Please design the piece that closes the underside of a spray head and lets liquid in. Heights count from the underside of the body's foot.

- **Body:** a 21.8 mm skirt hangs down to -5.55 mm, with a 22.5 mm barb at -3.8 mm. Inside, an 8.6 mm socket runs from 15.5 to 18.5 mm and must be sealed against the pump's 6 bar. Air comes down between the two and must reach the bottle.
- **Collar:** its lip presses down at -2.25 mm with 250 N. The lip's hole is 22.8 mm, and the bore below it 25.5 mm.
- **Bottle:** rim at -7.9 mm, bore 21.7 mm. A foam gasket, 19 to 25.2 mm across, is squeezed from 1.5 to 1.05 mm on it and must stay on your part when the head is off.
- **Dip tube:** 4.5 mm outside, top at 16.5 mm.
- **Ball:** 3 mm, shut with its centre at 19.3 mm, stopped by the body after 1.2 mm.

Cold cleaners, 2,000,000 a year.

Its flange, stem and bores lie round one axis, so it is moulded along that axis in PP, with a smooth seat for the ball.

The 25.2 mm flange fits the collar's bore and is 1.3 mm thick over the gasket. Its rim takes the collar's push on 87 mm²: 250 / 87 = 2.9 MPa. Inside the rim, a ramped bead snaps over the body's barb with 0.5 mm of interference. The ramp lets it strip from the core. A square ledge would hold better but wouldn't strip.

Under the flange, a 19.8 mm ring stretches the gasket's hole and leads into the neck.

The stem is 8.8 mm across where it meets the 8.6 mm socket, so it seals without a separate ring. Its bore grips the tube by 0.1 mm a side, and a small ring bites a further 0.1 mm. Above the tube lie a 2 mm port, a 60° seat and three ribs that keep the ball centred. A 1.5 mm hole through the flange lets air into the bottle.

The part in CadQuery (millimetres):

```python
"""Inlet insert."""

from math import radians, tan
import cadquery as cq

COLLAR_LIP = 2
PLAY = 0.25
GASKET_T = 1.5
GASKET_SEAT_R = 9.9
FLANGE_R, FLANGE_T, RIM_H, AIR_HOLE_X, AIR_HOLE_D = 12.6, 1.3, 3.3, 6.5, 1.5
SKIRT_R = 10.9
SNAP_Z = -3.2
SNAP = 0.35
SNAP_RAMP = 0.6
SOCKET_R = 4.3
SOCKET_Z = 15.5
STEM_TOP = 21.3
TIGHT, TIGHT_WIDE, BITE = 0.1, 0.14, 0.1  # press fits: interference a side under and over 10 mm across, and what a barb or ring adds
SEAT_L = 3  # a seat's length without draft
TUBE_D = 4.5
TUBE_TOP = 16.5
RIM_Z = -PLAY - COLLAR_LIP
DECK_Z = RIM_Z - RIM_H
FLANGE_Z = DECK_Z - FLANGE_T
BALL_D = 3
PORT_R = 1
INLET_CAGE_R = 2.2
GUIDE_L = 2
INLET_BALL = 19.3
SEAT_LOW, INLET_HIGH = (r / tan(radians(30)) - BALL_D for r in (PORT_R, INLET_CAGE_R))  # from the ball's centre


def ball_guides(height):  # three ribs that keep a ball over its seat
    return (
        cq.Workplane("XY", origin=(0, 0, height))
        .polarArray(BALL_D / 2 + 0.15, 60, 360, 3)
        .rect(1, 0.8, centered=(False, True))
        .extrude(GUIDE_L)
    )


grip, stem, bead = TUBE_D / 2 - TIGHT, SOCKET_R + TIGHT, SKIRT_R - TIGHT_WIDE

# flange, and the rim whose ramped bead snaps over the body's barb and seals on its skirt
flange = (
    cq.Workplane("XZ")
    .polyline([
        (0, FLANGE_Z), (FLANGE_R - 0.05, FLANGE_Z), (FLANGE_R, RIM_Z), (SKIRT_R + SNAP - 0.1, RIM_Z), (bead + 0.02, RIM_Z - 0.5), (bead, SNAP_Z),
        (SKIRT_R + SNAP + 0.03, SNAP_Z - SNAP_RAMP), (SKIRT_R + SNAP, DECK_Z), (0, DECK_Z),
    ])
    .close()
    .revolve(360, (0, 0, 0), (0, 1, 0))
)

# ring that carries the gasket and leads into the neck
ring = (
    cq.Workplane("XZ")
    .moveTo(GASKET_SEAT_R - 1, FLANGE_Z - GASKET_T - 1)
    .rect(1, GASKET_T + 1, centered=False)
    .revolve(360, (0, 0, 0), (0, 1, 0))
)

# stem, which seals in the body's socket
post = (
    cq.Workplane("XZ")
    .polyline([(0, DECK_Z), (stem + 0.3, DECK_Z), (stem, SOCKET_Z), (stem, SOCKET_Z + SEAT_L), (stem - 0.3, STEM_TOP), (0, STEM_TOP)])
    .close()
    .revolve(360, (0, 0, 0), (0, 1, 0))
)

# socket with a ring that bites the 4.5 mm dip tube, port and ball seat
bore = (
    cq.Workplane("XZ")
    .polyline([
        (0, FLANGE_Z), (grip + 0.35, FLANGE_Z), (grip, TUBE_TOP - SEAT_L), (grip - BITE, TUBE_TOP - 2), (grip, TUBE_TOP - 1.7),
        (grip, TUBE_TOP), (PORT_R + 0.1, TUBE_TOP),
        (PORT_R, INLET_BALL + SEAT_LOW), (INLET_CAGE_R, INLET_BALL + INLET_HIGH), (INLET_CAGE_R + 0.1, STEM_TOP), (0, STEM_TOP),
    ])
    .close()
    .revolve(360, (0, 0, 0), (0, 1, 0))
)

# air hole
air_hole = (
    cq.Workplane("XY", origin=(0, 0, FLANGE_Z))
    .moveTo(AIR_HOLE_X, 0)
    .circle(AIR_HOLE_D / 2)
    .extrude(FLANGE_T)
)

result = flange.union(ring).union(post).cut(bore).union(ball_guides(INLET_BALL)).cut(air_hole)
```
